A hermetic helium pump gets its motor current through a bought glass-to-metal terminal in the side of its round steel shell. We need the part that seats this terminal in the shell.

- Shell: 88.9 mm outside radius, 4.76 mm wall. All distances below are from its axis.
- Terminal: steel body 34 mm in diameter, pointing outward. Its skirt flares inward at 45° to 39 mm, starting 85.9 mm from the axis. It is put in from inside.
- Pressure inside: up to 29.6 bar, helium and oil. No leak is allowed, as the pump is never opened.
- Motor windings reach out to 72 mm; stay clear of them.
- Outside, a wiring box leaves 27 mm round the terminal's centre line.
- 2,000 a year.

The shell's inner wall is curved: across the 39 mm skirt it falls away by 2.3 mm, so the terminal can't seal on it directly. This collar gives it a round 45° seat, from 34.2 to 40 mm in diameter. The seat faces inward, so the pressure, up to 2.96 × π/4 × 39² = 3.5 kN, pushes the terminal home.

It is turned from S235 bar, which welds well to both shell and terminal; seat and bores are round, so a lathe makes them all. The 46 mm spigot stands 2 mm proud of the shell's crown and leaves an edge for the outer weld. Inside, a 50.8 mm flange, 2.5 mm thick, is too wide to pass out through the spigot's hole. It also sets the depth, as its rim meets the curved wall. The collar ends 77.7 mm from the pump's axis, 5.7 mm clear of the windings.

CAD program (CadQuery, mm):

```python
"""Terminal collar. It goes in from inside, and gives the terminal a round seat in place of a flat coined in the shell"""

from math import sqrt
import cadquery as cq

PUMP_R = 88.9
PUMP_T = 4.76
SEAL_D = 34
SEAL_SKIRT = 39
SEAL_ROOT = PUMP_R - 3
COLLAR_SPIGOT = 46
COLLAR_FLANGE = 50.8
SLIP = 0.1  # in sockets and laps that are brazed or welded


def sag(crown, hole):
    """How far a round wall of radius crown falls away across a flange of diameter hole."""
    return crown - sqrt(crown**2 - hole**2 / 4)


def turned(profile):
    """Revolves corners (diameter, z) about z."""
    return (
        cq.Workplane("XZ")
        .polyline([(d / 2, z) for d, z in profile])
        .close()
        .revolve(360, (0, 0), (0, 1))
    )


def on_skirt(d):
    """A corner on the terminal's 45 degree flare."""
    return d, SEAL_ROOT - (d - SEAL_D) / 2


flange, mouth, room = round(PUMP_R - PUMP_T - sag(PUMP_R - PUMP_T, COLLAR_FLANGE), 1), PUMP_R + 2, SEAL_SKIRT + 1
collar = turned([
    (room, flange - 2.5),
    (COLLAR_FLANGE, flange - 2.5),
    (COLLAR_FLANGE, flange),
    (COLLAR_SPIGOT, flange),
    (COLLAR_SPIGOT, mouth),
    (SEAL_D + 2 * SLIP, mouth),
    on_skirt(SEAL_D + 2 * SLIP),
    on_skirt(room),
])

result = collar
```
